This wheel turns a servo's output and also limits its travel. It is fixed on a brass spigot of 4.08 mm, against a shoulder 2.0 mm above the wheel's underside (z = 0), and must pass 0.333 N m. Its driver is a hardened steel pinion on an axis 6.0 mm away, toward -x: 11 teeth, module 0.3, 25 degrees, shift +0.15. The housing leaves a radius of 4.8 mm. Above z = 2.3 it has a circular track, with its roof at z = 3.5, round a bearing 7 mm across. The track's end walls stand 107 degrees to each side of +x, and the output has to stop against them at 95 degrees each way from neutral. 200,000 wheels a year are wanted.

With 40 teeth in the pair, the wheel has 29. They take 333 / 4.35 = 77 N at stall, at a contact pressure near 1,700 MPa, so the wheel is hardened 42CrMo4 like its partner.

A stop lug stands on the +x side, on teeth that never reach the pinion. It spans 12 degrees to each side, so it meets the track's ends at 107 - 12 = 95 degrees. It rises 1.2 mm above the wheel, 0.3 short of the track's roof, and its inner face clears the bearing by 0.15 mm.

Teeth, lug and bore come out of one metal injection moulding; cut from bar, the lug would stand in the cutter's way. Fifteen grooves, 0.2 mm deep, leave hard ridges in the 4.0 mm bore, which bite 0.04 mm into the spigot. The tips reach 4.64 mm, 0.16 inside the housing.

The model, in CadQuery:

```python
"""Output wheel. The stop lug stands on the teeth that never come into mesh"""

import math
import cadquery as cq


class Teeth:
    def __init__(self, module, count, shift, pressure_angle, addendum, dedendum):
        self.module = module
        self.count = count
        self.shift = shift
        self.pressure_angle = pressure_angle
        self.addendum = addendum
        self.dedendum = dedendum

    @property
    def pitch_r(self):
        return self.module * self.count / 2

    @property
    def tip_r(self):
        return self.pitch_r + self.module * (self.addendum + self.shift)

    @property
    def root_r(self):
        return self.pitch_r - self.module * (self.dedendum - self.shift)


BACKLASH = 0.04  # of wheel and pinion together; each one's teeth are thinner by half of it
WHEEL_ADDENDUM, ROOT_CLEARANCE = 1.1, 0.3  # in modules


def stage(module, pinion, wheel, shift, addendum, pressure_angle=20):
    """A pinion and the wheel that it drives, shifted by equal and opposite amounts; the pinion's addendum leaves it a tip land."""
    return (Teeth(module, pinion, shift, pressure_angle, addendum, WHEEL_ADDENDUM + ROOT_CLEARANCE),
            Teeth(module, wheel, -shift, pressure_angle, WHEEL_ADDENDUM, addendum + ROOT_CLEARANCE))


OUTPUT_WHEEL = stage(0.3, 11, 29, 0.15, 1.0, pressure_angle=25)[1]  # 77 N at stall: both are hardened steel
OUTPUT_FACE = 2.0
BORE_CHAMFER = 0.08
DIMPLE_D, DIMPLE_DEPTH = 0.8, 0.2  # the gate's scar lies sunk in it
SPIGOT_D = 4.0
SERRATIONS, SERRATION_D, SERRATION_DEPTH = 15, 0.7, 0.2  # in the wheel's bore
LUG_R, LUG_H, LUG_ANGLE = 3.65, 1.2, 12


def polar(radius, angle):
    return radius * math.cos(angle), radius * math.sin(angle)


def sector(inner_r, outer_r, half_angle):
    """Part of a ring round the z axis, to both sides of +x."""
    half = math.radians(half_angle)
    return (
        cq.Workplane("XY")
        .moveTo(*polar(inner_r, -half))
        .lineTo(*polar(outer_r, -half))
        .threePointArc((outer_r, 0), polar(outer_r, half))
        .lineTo(*polar(inner_r, half))
        .threePointArc((inner_r, 0), polar(inner_r, -half))
        .close()
    )


def tooth_outline(teeth):
    """Involute spur teeth with rounded roots; one tooth points along +x."""
    alpha = math.radians(teeth.pressure_angle)
    base_r, step = teeth.pitch_r * math.cos(alpha), 2 * math.pi / teeth.count
    foot_r = max(base_r, teeth.root_r + ROOT_CLEARANCE * teeth.module)

    def half_angle(radius):
        roll = math.acos(min(1, base_r / radius))
        at_pitch = (math.pi / 2 + 2 * teeth.shift * math.tan(alpha) - BACKLASH / teeth.module / 2) / teeth.count
        return at_pitch + math.tan(alpha) - alpha - math.tan(roll) + roll

    middle_r = (foot_r + teeth.tip_r) / 2
    foot, flank, tip = (half_angle(r) for r in (foot_r, middle_r, teeth.tip_r))
    outline = cq.Workplane("XY").moveTo(*polar(foot_r, -foot))
    for middle in (k * step for k in range(teeth.count)):
        outline = (
            outline
            .threePointArc(polar(middle_r, middle - flank), polar(teeth.tip_r, middle - tip))
            .threePointArc(polar(teeth.tip_r, middle), polar(teeth.tip_r, middle + tip))
            .threePointArc(polar(middle_r, middle + flank), polar(foot_r, middle + foot))
            .threePointArc(polar(teeth.root_r, middle + step / 2), polar(foot_r, middle + step - foot))
        )
    return outline.close()


def gate_radius(wheel, bore):
    """A wheel is gated on its flat face, midway between bore and teeth."""
    return (bore / 2 + wheel.root_r) / 2


def serration_grooves():
    """Grooves in the output wheel's bore; the hard teeth between them bite into the brass spigot."""
    return (
        cq.Workplane("XY")
        .polarArray(SPIGOT_D / 2 + SERRATION_DEPTH - SERRATION_D / 2, 0, 360, SERRATIONS)
        .circle(SERRATION_D / 2)
        .extrude(OUTPUT_FACE)
    )


bore = cq.Workplane("XY").circle(SPIGOT_D / 2).extrude(OUTPUT_FACE)
dimple = (
    cq.Workplane("XY")
    .center(gate_radius(OUTPUT_WHEEL, SPIGOT_D), 0)
    .circle(DIMPLE_D / 2)
    .extrude(DIMPLE_DEPTH)
)

result = (
    tooth_outline(OUTPUT_WHEEL)
    .extrude(OUTPUT_FACE)
    .union(sector(LUG_R, OUTPUT_WHEEL.tip_r, LUG_ANGLE).extrude(OUTPUT_FACE + LUG_H))
    .cut(bore)
    .edges()
    .filter(lambda e: e.IsClosed())
    .chamfer(2 * BORE_CHAMFER)
    .cut(serration_grooves())
    .cut(dimple)
)
```
